A chain drive in a mixer's pedestal needs something to hold its idler sprocket, which must be movable to take up wear. The idler turns on an M16 bolt with a 30 mm washer. Measured from the pedestal's centreline, the bolt stands 134.5 mm to one side in one pedestal and 90 mm in the other, and must be able to move further out as the chain stretches. Two posts, 473.3 mm apart face to face, stand either side of the centreline. The idler's spacer ends 19 mm from the chain's middle plane, and from there the cladding is 12.7 mm away, with a door opening for the bolt's head. If the motor is ever wired to run backwards, the strand on the idler goes tight and pushes it toward the centreline with 3 kN. Make 120 a year, for indoor use.

A plain bar between the posts does this: 473.1 × 50 × 9.53 mm mild steel, laser cut, welded at both ends and painted with the frame. It leaves 0.1 mm at each post for the weld.

One slot, 17 mm wide, lets the bolt's centre stand anywhere from 60 to 180 mm off the centreline. That covers both idler positions and leaves at least 45 mm of outward travel, so the same bar fits either pedestal.

The 3 kN acts along the bar but 24 mm from its mid-thickness, a moment of 72 Nm. Beside the slot 33 mm of width is left, with a section modulus of 33 × 9.53²/6 = 500 mm³. Even if one side took the whole moment, the bending stress would be about 145 MPa, below the steel's 235. The washer bears on both edges of the slot.

The model, in CadQuery:

```python
"""Idler bar."""

import cadquery as cq

PED_D = 540
SKIN = 1.52
SEAM = 0.1
FRAME_D = PED_D - 2 * (SKIN + SEAM)
POST = 31.75
SLIDE_T = 9.53
WINDOW = (FRAME_D - 2 * POST, 756)  # behind the door
IDLER_SLOT = (60, 180)
IDLER_BAR_H = 50

result = (
    cq.Workplane("XY")
    .rect(WINDOW[0] - 2 * SEAM, IDLER_BAR_H)
    .moveTo(-sum(IDLER_SLOT) / 2, 0)
    .slot2D(IDLER_SLOT[1] - IDLER_SLOT[0] + 17, 17)
    .extrude(SLIDE_T)
)
```
